A contact is needed that joins a ribbon cable's socket to a circuit board, 92,000 a year. Heights count from the board's component face. The board is 1.6 mm thick, with plated holes of 1.02 mm, and the tail must show at least 1 mm beyond it for wave soldering. Above the board the contact is pressed down through a plastic floor that lies between heights 3.5 and 7, in a seat 0.62 mm square. The socket rests on that floor, takes a 0.64 mm square contact 6 mm deep, and pushes or pulls with up to 2 N. It is plugged by hand a few times in its life, in dry cabinet air at 5 to 55 °C.

The socket fixes the section at 0.64 mm square, and the same section suits the hole as well: the diagonal is 0.91 mm in 1.02. The length is 16 mm, made up of 13 above the board and a 3 mm tail, which leaves 1.4 mm showing for the solder.

At 92,000 a year I make it from brass wire drawn to the square, roll a knurl into it, and swage both points as it is cut to length, without chips. Gold over nickel at the socket's end keeps contact resistance low through years of standing plugged.

Both ends are coned to a 0.3 mm tip, and the full square is reached 0.56 mm from the end. One point finds the socket's contact; the other passes the plastic seat and then the board's hole. The plain square is only 0.02 mm over its seat, too little for grip, so the pin has a knurl there, 2.5 mm long and 0.72 mm over its crests, which puts it 0.1 mm over the seat. It lies between heights 4 and 6.5, within the floor. Its five crests run across two opposite faces, raised out of the grooves beside them, and their sloping flanks lead them into the plastic.

The part in FreeCAD (millimetres):

```python
"""Ribbon pin. Square pin, pointed at both ends and knurled for its seat, with its tail below z = 0."""

import FreeCAD as App
import Part
from FreeCAD import Vector

POST = 0.64
TAIL = 3
POINT_R, POINT_L = 0.15, 0.9
CONTACT_L = 6
FLOOR_H = 7
KNURL_W, KNURL_L, CRESTS = 0.72, 2.5, 5  # width over the crests
KNURL_H = 4  # lower end, within the floor


def post_points(height):
    """Radius and z of the cone at each end of a pin."""
    return [(POINT_R, -TAIL), (POST, POINT_L - TAIL)], [(POST, height - POINT_L), (POINT_R, height)]


height = FLOOR_H + CONTACT_L

tail, tip = post_points(height)
# Side view, with the knurl's crests and grooves in turn, drawn out to the square
rise = (KNURL_W - POST) / 2
knurl = [(POST / 2 + (-1) ** k * rise, KNURL_H + (k + 0.5) * KNURL_L / (2 * CRESTS)) for k in range(2 * CRESTS)]
side = [(POST / 2, -TAIL), (POST / 2, KNURL_H), *knurl, (POST / 2, KNURL_H + KNURL_L), (POST / 2, height)]
outline = [Vector(-POST / 2, y, z) for y, z in side] + [Vector(-POST / 2, -y, z) for y, z in reversed(side)]
post = Part.Face(Part.makePolygon([*outline, outline[0]])).extrude(Vector(POST, 0, 0))

(tail_r, tail_z), (low_r, low_z) = tail
(high_r, high_z), (tip_r, tip_z) = tip
tail_cone = Part.makeCone(tail_r, low_r, low_z - tail_z, Vector(0, 0, tail_z))
shank = Part.makeCylinder(POST, high_z - low_z, Vector(0, 0, low_z))
tip_cone = Part.makeCone(high_r, tip_r, tip_z - high_z, Vector(0, 0, high_z))
post = post.common(tail_cone.multiFuse([shank, tip_cone]))

result = post.removeSplitter()
Part.show(result)
```
